On a cargo drone whose arms fold down 100 degrees for transport, this is the half of the joint that stays on the inner arm, a 50 mm tube ending 8 mm behind the joint face, with a nylon wire bushing in front of it (hole 44, flange 49.5 x 1.5). Taking the tube's axis at the joint face as datum, the outer half turns on an 8 mm pin 38.5 mm below, with a knuckle 16 mm wide over its bushes, and a latch lever turns on a 6 mm pin 9 mm behind and 50 mm above, its lands 14.5 mm apart with a disc spring (12.5 mm across, 0.65 high as fitted) inside each. Lift bends the joint upward with 411 N m, the flat heel of the outer half needs a stop at full fold, and 800 are made a year for outdoor use.

Lift closes the joint above the pin, so the face takes compression and the pin takes the pull. With contact at the sleeve's top edge, 67 mm above the pin, the pull is 411 / 0.067 = 6.1 kN. Two ears of 6.9 mm leave a gap of 16.2 mm for the knuckle, and the pin bears on them with 6,100 / (8 x 13.8) = 55 MPa.

I mill the piece from a solid 7075 profile that already has the round sleeve, the keel below and the ridge above. The sleeve is 57 mm outside, about 3.4 mm thick, and grips 72 mm of tube. A 2 mm slit and an M5 screw pinch it, and two rivet holes secure it.

The ridge ends in a lug 14 mm wide for the lever, with 0.4 mm pockets that keep the disc springs centred. Under the pin, a flat heel at 50 degrees to the joint face meets its partner at 100 degrees of fold.

CAD program (FreeCAD, mm):

```python
"""Fixed hinge."""

import math
import FreeCAD as App
import Part
from FreeCAD import Vector

ARM_D = 50
CLAMP_BORE = ARM_D + 0.15
LEAD_IN = 0.5
CLEAR = {3: 3.4, 4: 4.5, 5: 5.5, 6: 6.6, 8: 9}
RIVET_HOLE = 4.1
SLEEVE_R, SLEEVE_L, SLEEVE_LAND = 28.5, 80, 29
THROAT_D, TUBE_STOP = 44, 8
KEEL_W, KEEL_Z, RIDGE_W, RIDGE_Z = 30, -51, 14, 59  # ribs under and over the sleeve
PIN_Z, PIN_D, KNUCKLE_R, KNUCKLE_ROOT = -38.5, 8, 9, 26
BUSH_WALL = 1
EAR_W = 14
FORK_GAP = EAR_W + 2 * BUSH_WALL + 0.2
FOLD = 100
HEEL_X = (PIN_Z - KEEL_Z) * math.tan(math.radians(FOLD / 2))  # the heels of the two halves meet flat at the end of the fold
HEEL_LAND = 3.5
LINER_FLANGE = (49.5, 1.5)
THROAT_L = TUBE_STOP - LINER_FLANGE[1]
PINCH_X, PINCH_Z, PINCH_LUG_Z, PINCH_LUG_X = 71, -35, -42, 62
SLIT_W, SLIT_SAW_D, SLIT_END = 2, 63, (62, -53)
HINGE_RIVET_X = 48
BLEND = 5.5  # root radius of the lugs
LEVER_PIVOT, LEVER_PIN_D, LEVER_LUG_R = (-9, 50), 6, 9
DISC_POCKET_D = 12.7
DISC_POCKET = 0.4
PIN_PLAY = 0.05
X = Vector(1, 0, 0)
Y = Vector(0, 1, 0)
SIDES = (1, -1)


def hole(at, way, d, depth):
    """Hole that opens toward way."""
    return Part.makeCylinder(d / 2, depth, at, way * -1)


def lead_in(at, way, d):
    return Part.makeCone(d / 2 + LEAD_IN, d / 2 - LEAD_IN, 2 * LEAD_IN, at, way * -1)


def contour(*corners):
    """Edges from corner to corner in the XZ plane; a third number rounds that corner."""
    points = [Vector(c[0], 0, c[1]) for c in corners]
    edges = []
    start = points[0]
    for i in range(1, len(points)):
        p = points[i]
        if len(corners[i]) == 3:
            radius = corners[i][2]
            a = (points[i - 1] - p).normalize()
            b = (points[i + 1] - p).normalize()
            half_angle = a.getAngle(b) / 2
            setback = radius / math.tan(half_angle)
            middle = p + (a + b).normalize() * (radius / math.sin(half_angle) - radius)
            edges.append(Part.LineSegment(start, p + a * setback).toShape())
            edges.append(Part.Arc(p + a * setback, middle, p + b * setback).toShape())
            start = p + b * setback
        else:
            edges.append(Part.LineSegment(start, p).toShape())
            start = p
    return edges


def hinge_section():
    """The solid extruded profile from which the hinge half is cut, 1 mm longer and taller than its side view."""
    x, length = -SLEEVE_L - 1, SLEEVE_L + KNUCKLE_R + 2
    sleeve = Part.makeCylinder(SLEEVE_R, length, Vector(x, 0, 0), X)
    keel = Part.makeBox(length, KEEL_W, 1 - KEEL_Z, Vector(x, -KEEL_W / 2, KEEL_Z - 1))
    ridge = Part.makeBox(length, RIDGE_W, RIDGE_Z + 1, Vector(x, -RIDGE_W / 2, 0))
    return sleeve.multiFuse([keel, ridge]).removeSplitter()


def keel_outline():
    """Side view of the sleeve with its pinch lug, heel, knuckle and lever lug."""
    px, pz = LEVER_PIVOT
    crown, shoulder = PIN_Z + KNUCKLE_R, KNUCKLE_R * math.tan(math.radians(15))
    cheek = (KNUCKLE_R / 2, PIN_Z + KNUCKLE_R * math.cos(math.radians(30)))

    # blend between the heel and the knuckle
    pin = Vector(0, 0, PIN_Z)
    along = Vector(-HEEL_X, 0, KEEL_Z - PIN_Z).normalize()
    out = Vector(-along.z, 0, along.x)
    heel_end = pin + along * math.sqrt((KNUCKLE_R + BLEND) ** 2 - BLEND ** 2)
    centre = heel_end + out * BLEND
    to_pin = (pin - centre).normalize()
    knuckle_end = centre + to_pin * BLEND
    middle = centre + (to_pin - out).normalize() * BLEND

    edges = contour((heel_end.x, heel_end.z), (-HEEL_X, KEEL_Z), (-HEEL_X - HEEL_LAND, KEEL_Z, 2),
                    (-KNUCKLE_ROOT, -SLEEVE_LAND, BLEND), (-PINCH_LUG_X + 2, -SLEEVE_LAND, BLEND),
                    (-PINCH_LUG_X, PINCH_LUG_Z, 3), (-SLEEVE_L, PINCH_LUG_Z, 3), (-SLEEVE_L, SLEEVE_LAND),
                    (px - LEVER_LUG_R, SLEEVE_LAND, BLEND), (px - LEVER_LUG_R, pz))
    edges.append(Part.Arc(Vector(px - LEVER_LUG_R, 0, pz), Vector(px, 0, pz + LEVER_LUG_R),
                          Vector(px + LEVER_LUG_R, 0, pz)).toShape())
    edges += contour((px + LEVER_LUG_R, pz), (0, crown), (shoulder, crown), cheek)
    edges.append(Part.Arc(Vector(cheek[0], 0, cheek[1]), Vector(KNUCKLE_R, 0, PIN_Z), knuckle_end).toShape())
    edges.append(Part.Arc(knuckle_end, middle, heel_end).toShape())
    return Part.Face(Part.Wire(edges))


def hinge_socket():
    """Throat, tube socket, pinch slit and rivet holes of the hinge half."""
    mouth = Vector(-SLEEVE_L, 0, 0)
    slit_x, slit_z = -SLIT_END[0], SLIT_END[1]
    return [
        hole(Vector(0, 0, 0), X, THROAT_D, THROAT_L),
        hole(mouth, X * -1, CLAMP_BORE, SLEEVE_L - THROAT_L),
        lead_in(mouth, X * -1, CLAMP_BORE),
        lead_in(Vector(0, 0, 0), X, THROAT_D),
        Part.makeCylinder(SLIT_SAW_D / 2, SLIT_W, Vector(slit_x, -SLIT_W / 2, slit_z), Y),
        Part.makeBox(SLEEVE_L, SLIT_W, SLIT_SAW_D,
                     Vector(slit_x - SLEEVE_L, -SLIT_W / 2, slit_z - SLIT_SAW_D / 2)),
        hole(Vector(-PINCH_X, KEEL_W / 2, PINCH_Z), Y, CLEAR[5], KEEL_W / 2),
        hole(Vector(-PINCH_X, 0, PINCH_Z), Y, 5, KEEL_W / 2),
        hole(Vector(-HINGE_RIVET_X, SLEEVE_R + 1, 0), Y, RIVET_HOLE, 2 * SLEEVE_R + 2),
    ]


px, pz = LEVER_PIVOT
view = keel_outline().translated(Y * -(SLEEVE_R + 1)).extrude(Y * (2 * (SLEEVE_R + 1)))
half = hinge_section().common(view)

fork = Part.makeBox(2 * KNUCKLE_ROOT + 2 * BLEND, FORK_GAP, KEEL_W,
                    Vector(-KNUCKLE_ROOT - BLEND, -FORK_GAP / 2, -SLEEVE_LAND - KEEL_W))
cutters = [fork] + hinge_socket()
cutters.append(hole(Vector(0, KEEL_W / 2, PIN_Z), Y, PIN_D, KEEL_W))
cutters.append(hole(Vector(px, RIDGE_W / 2, pz), Y, LEVER_PIN_D + PIN_PLAY, RIDGE_W))
for s in SIDES:
    cutters.append(hole(Vector(px, s * RIDGE_W / 2, pz), Y * s, DISC_POCKET_D, DISC_POCKET))
for cutter in cutters:
    half = half.cut(cutter)

result = half.removeSplitter()
Part.show(result)
```
